Design the cover that shields a small drone's electronics and carries its camera. Origin at the plan centre, nose toward -y, z up.

It lands at z 15.8 on four posts, 2.3 mm across, 18.38 mm out along ±x and ±y, each with a 1 mm pilot hole 3.7 mm deep. Keep out of the propellers' air: 22.5 mm radius about x, y = ±28.28. Plugs below reach z 19.5.

The camera is 14 mm square, with a holder 14.46 mm wide tapped M1.4 on both sides at its pivot. Its capped lens is 10.8 mm across and reaches 10.8 mm ahead of the pivot; the board's front face is 1.4 mm behind it. The pilot tilts it from 20 to 55 degrees up.

An antenna cable, 1.1 mm thick, passes (2.3, 13.6, 17.0), heading 74 degrees from +x and rising at 40; hold it there. Expect 15 N down on the crown and frequent crashes. 20,000 a year.

Polypropylene takes repeated knocks, and the quantity pays for an injection mould with two side slides. The wall is 1.2 mm.

The flanks stay outside the propeller circles and flare toward the side feet. Three feet take 1.2 × 4 mm thread-forming screws, on floors 1.25 mm thick, which leaves 2.75 mm of thread in each of those posts. The nose simply rests on the front post.

An arched band runs over the camera. Two 1 mm lugs hang from it, 14.5 mm apart inside, and the camera screws clamp them to the holder. A window in each flank lets a driver reach the screw head. The lens opening is tall, 11.8 × 16.5 mm, so the lens can swing; its top stops the tilt at 61.5 degrees, and two ribs under the band stop it at 15.

In the tail, the cable clicks up through a 1.0 mm throat into a 1.06 mm seat that grips it. The slot is open below, so the canopy drops straight on. How the shell takes 15 N needs a test.

The part in CadQuery (millimetres):

```python
"""Canopy."""

import math
import cadquery as cq

BOARD_PATTERN = 26  # whoop pattern 26 x 26, turned 45 degrees
POST = BOARD_PATTERN / math.sqrt(2)  # centre to each post
DRAFT = 1
SCREW_CLEAR = 1.6
POST_Z = 15.8
CANOPY_Z, CANOPY_WALL = POST_Z, 1.2
SPINE = [(-18.9, 15.8), (-17.6, 20), (-15.2, 24.4), (-12, 28.8), (-8.5, 32.5), (-4.5, 35.1), (-0.5, 35.9), (3.5, 35), (7.5, 32.5), (11.2, 28.9), (14.9, 23.8), (19, 15.8)]
CROWN = (0.0005, 0.002)  # the band falls away by this share a mm squared to each side, at nose and tail
SKIRT = {  # height: half outline (x, y), from nose to tail
    15.8: [(0, -19.3), (3, -17.6), (7, -14.6), (11.5, -10.6), (16, -6.5), (19.6, -1.4), (17.8, 3), (12, 5.9), (7.9, 9.8), (4.3, 15.2), (0, 18.6)],
    19: [(0, -19.6), (3, -17.7), (6.6, -14.7), (10.4, -10.9), (14, -6.6), (16.9, -1.8), (15.3, 2.3), (11, 5.5), (7.4, 9.5), (4, 14.8), (0, 17.8)],
    22.5: [(0, -20), (3, -17.9), (6.3, -14.8), (9.5, -11.1), (12.3, -6.8), (14.3, -2.2), (13.1, 1.8), (10, 5.2), (6.9, 9.2), (3.7, 14.2), (0, 16.9)],
    26.5: [(0, -20), (3, -17.8), (6.1, -14.8), (8.7, -11.2), (10.7, -6.9), (11.9, -2.4), (11.2, 1.5), (9.1, 4.9), (6.4, 8.8), (3.4, 13.4), (0, 15.8)],
    31: [(0, -20), (3, -17.7), (5.9, -14.8), (8.1, -11.2), (9.3, -7), (9.9, -2.6), (9.4, 1.2), (8, 4.6), (5.8, 8.4), (3.1, 12.5), (0, 14.6)],
    37: [(0, -20), (2.9, -17.6), (5.6, -14.8), (7.4, -11.2), (8, -7), (7.9, -2.8), (7.3, 0.9), (6.4, 4.2), (4.9, 7.8), (2.7, 11.3), (0, 13)],
}
FOOT_D, FOOT_T, SCOOP_D, FOOT_HOLE = 5.4, 1.4, 4.3, 1.6
OPENING_AT, OPENING_TILT, OPENING_W, OPENING_H, OPENING_SIDE = (-9.8, 28.9), 42, 11.8, 16.5, 8.4  # lens opening
SIDE_WINDOW = [(-12.8, 21.6), (-2.8, 21.7), (-0.6, 28), (-1.7, 32.2)]  # (y, z)
VENTS = [[(0.9, 22), (3.4, 23), (1.3, 31.6)], [(4.6, 22), (6.6, 22.6), (3.7, 29.8)]]
TAIL_GROOVE, GROOVE_DEEP = [(0, 13.7), (-3.9, 10.2), (0, 12.3), (3.9, 10.2)], 0.3  # a chevron in the band, (x, y)
CLIP_W, CLIP_Z, CLIP_GRIP, CLIP_THROAT, CLIP_MOUTH = 3, 16.3, 0.04, 1, 1.4  # a slot, open below, into which the antenna's coax clicks
PIVOT_Y, PIVOT_Z = -4.3, 24.8
LUG_X, LUG_T, LUG_D, LUG_LEAN = 7.25, 1, 3.6, 38  # camera lugs under the band
STOP_X, STOP_T, STOP_FROM, STOP_FOOT = 5.2, 0.9, 5.4, 1.6  # two ribs that stop the camera's board, so far above the pivot
BOARD_TURN = 45
ANTENNA_SOCKET = (8.8, 6.6, 0)
CAMERA_RANGE = (15, 61.5)
CAMERA_BOARD_Z = -2.2
CAMERA_BOARD_T = 0.8
DIPOLE_HEADING = 74
CLIP_FROM, CLIP_RISE, CLIP_L = (2.8, 17), 40, 4  # the straight of the coax that the canopy holds
COAX_D = 1.1


def polar(r, degrees):
    return r * math.cos(math.radians(degrees)), r * math.sin(math.radians(degrees))


def skirt(wall):
    """The canopy's flanks, lofted through its outlines; with a wall, the room inside them."""
    rows = [[cq.Vector(x, y, z) for x, y in half] + [cq.Vector(-x, y, z) for x, y in half[-2:0:-1]] for z, half in SKIRT.items()]
    wires = []
    for k, row in enumerate(rows):
        below, above, points = rows[max(k - 1, 0)], rows[min(k + 1, len(rows) - 1)], []
        for i, point in enumerate(row):
            normal = (row[(i + 1) % len(row)] - row[i - 1]).cross(above[i] - below[i]).normalized()
            level = cq.Vector(normal.x, normal.y, 0)
            points.append(point - level * (wall / level.Length ** 2))
        outline = cq.Edge.makeSpline(points, periodic=True, parameters=list(range(len(points) + 1)))
        wires.append(cq.Wire.assembleEdges([outline]))
    return cq.Workplane(obj=cq.Solid.makeLoft(wires))


def band(wall):
    """The arch over the camera, crowned from side to side; with a wall, the room under it."""
    spine, wires = [cq.Vector(0, y, z) for y, z in SPINE], []
    ways = [(spine[min(k + 1, len(spine) - 1)] - spine[max(k - 1, 0)]).normalized() for k in range(len(spine))]
    spine = [p + cq.Vector(0, way.z, -way.y) * wall for p, way in zip(spine, ways)]
    for x in (-22, -11, 0, 11, 22):
        shares = [1 - (CROWN[0] + (CROWN[1] - CROWN[0]) * min(max(y + 6, 0) / 14, 1)) * min(x * x, 200) for y, _ in SPINE]
        points = [cq.Vector(x, p.y * share, CANOPY_Z - 1 + (p.z - CANOPY_Z + 1) * share) for p, share in zip((spine[0] - ways[0] * 2, *spine[1:-1], spine[-1] + ways[-1] * 2), shares)]
        arch = cq.Edge.makeSpline(points, parameters=list(range(len(points))))
        wires.append(cq.Wire.assembleEdges([arch, cq.Edge.makeLine(points[-1], points[0])]))
    return cq.Workplane(obj=cq.Solid.makeLoft(wires))


FEET = [(POST, 0), (0, POST), (-POST, 0)]


def feet_plane(z):
    return cq.Workplane("XY", origin=(0, 0, z)).pushPoints(FEET)


def canopy_skin():
    """The canopy as one solid, with its feet and the scoops for their screws."""
    scoop = cq.Solid.makeCone(SCOOP_D / 2, SCOOP_D / 2 + 0.4, 12)
    return (
        skirt(0)
        .intersect(band(0))
        .union(feet_plane(CANOPY_Z).circle(FOOT_D / 2).extrude(FOOT_T))
        .cut(feet_plane(CANOPY_Z + FOOT_T - 0.15).eachpoint(lambda loc: scoop.moved(loc), True))
    )


def canopy_room():
    """The hollow of the canopy, less the walls round the scoops."""
    wall = cq.Solid.makeCone(SCOOP_D / 2 + CANOPY_WALL - 0.1, SCOOP_D / 2 + CANOPY_WALL + 0.4, 14)
    return (
        skirt(CANOPY_WALL)
        .intersect(band(CANOPY_WALL))
        .cut(feet_plane(CANOPY_Z - 1).eachpoint(lambda loc: wall.moved(loc), True))
    )


def camera_lug():
    """A tongue from under the band to the pivot, on the +x side."""
    foot = PIVOT_Z - LUG_D
    tongue = (
        cq.Workplane("XY", origin=(LUG_X + LUG_T / 2, -8, foot))
        .rect(LUG_T, 24)
        .workplane(offset=38 - foot)
        .rect(LUG_T + 2 * 0.14, 24)
        .loft()
    )
    pivot = cq.Vector(PIVOT_Y, PIVOT_Z, 0)
    start, middle, end = [pivot + cq.Vector(*polar(LUG_D / 2, a), 0) for a in (245, 302, 359)]
    top = end + cq.Vector(*polar(13, 90 - DRAFT), 0)
    side = (
        cq.Workplane("YZ")
        .moveTo(start.x, start.y)
        .threePointArc((middle.x, middle.y), (end.x, end.y))
        .lineTo(top.x, top.y)
        .lineTo(-18, 37.5)
        .lineTo(-18, PIVOT_Z + 3.8)
        .close()
        .extrude(12)
    )
    return tongue.intersect(side)


OPENING_PLANE = cq.Plane(
    origin=(0, *OPENING_AT),
    xDir=(1, 0, 0),
    normal=(0, -math.cos(math.radians(OPENING_TILT)), math.sin(math.radians(OPENING_TILT))),
)


def lens_opening(reach=8):
    wires = []
    for depth in (-3, reach):
        grow = depth / 50
        a, b = OPENING_W / 2 + grow, (OPENING_H - OPENING_SIDE) / 2 + grow
        wires.append(
            cq.Workplane(OPENING_PLANE)
            .workplane(offset=depth)
            .moveTo(a, OPENING_SIDE / 2)
            .ellipseArc(a, b, 0, 180)
            .lineTo(-a, -OPENING_SIDE / 2)
            .ellipseArc(a, b, 180, 360)
            .close()
            .val()
        )
    return cq.Workplane(obj=cq.Solid.makeLoft(wires))


def side_openings(reach=22):
    """The window and the two vents in the +x flank."""
    openings = cq.Workplane()
    for corners, start, radius in ((SIDE_WINDOW, LUG_X - 0.6, 0.6), *((vent, 6, 0.3) for vent in VENTS)):
        outline = cq.Sketch().polygon([*corners, corners[0]]).vertices().fillet(radius).reset()
        openings = openings.union(
            cq.Workplane("YZ").workplane(offset=start).placeSketch(outline).extrude(reach - start, taper=-0.6)
        )
    return openings


def lug_notch():
    """The part of the side window that goes on through the lug, above its eye."""
    y, z = PIVOT_Y + LUG_D / 2 + 0.3, PIVOT_Z + 0.3
    dy, dz = polar(10, 90 + LUG_LEAN)
    return (
        cq.Workplane("YZ")
        .polyline([(y, z), (y + 2, z), (y + 2, z + dz), (y + dy, z + dz)])
        .close()
        .extrude(LUG_X + 2 * LUG_T)
        .intersect(side_openings())
    )


def stop_rib():
    """Hangs from the band on the +x side; the camera's board lies on its rear edge at the least tilt."""
    up = cq.Vector(*polar(1, 90 - CAMERA_RANGE[0]), 0)
    heel = cq.Vector(PIVOT_Y, PIVOT_Z, 0) + cq.Vector(-up.y, up.x, 0) * (CAMERA_BOARD_Z + CAMERA_BOARD_T) + up * STOP_FROM
    top = heel + up * 8
    wires = []
    for y, z, length, grow in ((heel.x, heel.y, STOP_FOOT, 0), (top.x, top.y, STOP_FOOT + top.x - heel.x + 0.15, 0.14)):
        section = cq.Workplane("XY", origin=(STOP_X + STOP_T / 2, y - length / 2, z)).rect(STOP_T + grow, length)
        wires.append(section.val())
    return cq.Workplane(obj=cq.Solid.makeLoft(wires))


def tail_groove():
    chevron = (
        cq.Sketch()
        .polygon([*TAIL_GROOVE, TAIL_GROOVE[0]])
        .vertices("not (<X or >X)")
        .fillet(1.5)
        .reset()
        .vertices("<X or >X")
        .fillet(0.12)
        .reset()
    )
    return cq.Workplane("XY").workplane(offset=24).placeSketch(chevron).extrude(8).cut(band(GROOVE_DEEP))


def turned(u, v):
    """A place on the drone's circuit board, which lies turned 45 degrees under the canopy, in the canopy's x and y."""
    c, s = polar(1, BOARD_TURN)
    return u * c - v * s, u * s + v * c


ANTENNA_AXIS = cq.Location(cq.Vector(*turned(*ANTENNA_SOCKET[:2]), 0), cq.Vector(0, 0, 1), DIPOLE_HEADING)


def clip_cheeks():
    """The block inside the tail that lengthens the clip's grip."""
    wires = []
    for z, grow in ((CLIP_Z, 0), (CLIP_Z + 12, 0.2)):
        section = (
            cq.Workplane(cq.Plane(ANTENNA_AXIS))
            .workplane(offset=z)
            .center(CLIP_FROM[0] - grow + CLIP_L, 0)
            .rect(2 * CLIP_L, CLIP_W + 2 * grow)
        )
        wires.append(section.val())
    scoop_wall = cq.Workplane("XY", origin=(0, POST, CANOPY_Z)).circle(SCOOP_D / 2 + CANOPY_WALL / 2).extrude(14)
    return (
        cq.Workplane(obj=cq.Solid.makeLoft(wires))
        .intersect(skirt(CANOPY_WALL / 2))
        .intersect(band(CANOPY_WALL / 2))
        .cut(scoop_wall)
    )


def clip_slot():
    """A round seat along the coax, the throat under it, and a lead-in down to the canopy's lower edge."""
    out, up = polar(1, CLIP_RISE)
    seat = cq.Plane(origin=(CLIP_FROM[0], 0, CLIP_FROM[1]), xDir=(0, 1, 0), normal=(out, 0, up))
    across = cq.Plane(ANTENNA_AXIS * cq.Location(seat))
    side = [(CLIP_THROAT / 2, 0), (CLIP_THROAT / 2, -0.6), (CLIP_MOUTH / 2, -1.3), (CLIP_MOUTH / 2 + 0.08, -5.5)]
    return (
        cq.Workplane(across)
        .workplane(offset=-1.5)
        .circle((COAX_D - CLIP_GRIP) / 2)
        .extrude(CLIP_L + 2.5)
        .polyline([*((-x, y) for x, y in side), *side[::-1]])
        .close()
        .extrude(CLIP_L + 2.5)
    )


def make_canopy():
    pivot_hole = cq.Workplane("YZ").moveTo(PIVOT_Y, PIVOT_Z).circle(SCREW_CLEAR / 2).extrude(15, both=True)
    lugs = (
        camera_lug()
        .cut(lug_notch())
        .union(stop_rib())
        .intersect(skirt(CANOPY_WALL / 2))
        .intersect(band(CANOPY_WALL / 2))
        .cut(pivot_hole)
        .mirror("YZ", union=True)
    )
    return (
        canopy_skin()
        .cut(canopy_room())
        .cut(lens_opening())
        .cut(tail_groove())
        .cut(side_openings())
        .cut(side_openings().mirror("YZ"))
        .union(lugs)
        .union(clip_cheeks())
        .cut(clip_slot())
        .cut(feet_plane(CANOPY_Z).circle(FOOT_HOLE / 2).extrude(1.5 * FOOT_T, both=True))
    )


result = make_canopy()
```
